- What it does: ends the swing of a hanging grab at 40° each way, through a rubber-like sleeve that meets a fork.
- It stands square on an upright 5 mm stainless plate, 42 mm above the pivot's axis. Datum: the plate's fork-side face.
- Sleeve: polyurethane, 20 mm outside and 9 mm long, bought to suit the pin. It starts at the datum.
- Fork: a 5 mm plate, from 2.5 to 7.5 mm off the datum.
- Free room: 45 mm from the datum.
- Load: 1 kN sideways from the fork.
- Canal spray and grit. 20 a year.

With 20 mm outside fixed by the fork, pin and cushion share the diameter. A 14 mm pin leaves 3 mm of polyurethane all round.

The fork presses 5 mm from the plate on average, so the pin bends with 1,000 N × 5 mm = 5 N m. On 14 mm that is about 19 MPa. A thinner pin would hold too, but the thick one gives a longer weld.

The pin is 16 mm long: 5 mm through the plate, 9 mm under the sleeve and 2 mm beyond it. It is parted off from stainless 304 bar, the plate's own material, and welded in the plate. The ends are chamfered, so the sleeve pushes on. There is no groove or thread, since the sleeve grips by its own tightness.

CAD program (OpenSCAD, mm):

```openscad
// Stop pin, along Z from the plate's back face; the brief's datum, the fork-side face, is at z = 5.

$fn = 96;

LEAD_IN = 0.4;
STOP_PIN_D = 14;
STOP_PIN_END = 16;

// Half section as (radius, z); both ends have a lead-in chamfer.
module half_section(d, end) {
    polygon([
        [0, 0],
        [d / 2 - LEAD_IN, 0],
        [d / 2, LEAD_IN],
        [d / 2, end - LEAD_IN],
        [d / 2 - LEAD_IN, end],
        [0, end]
    ]);
}

rotate_extrude()
    half_section(STOP_PIN_D, STOP_PIN_END);
```
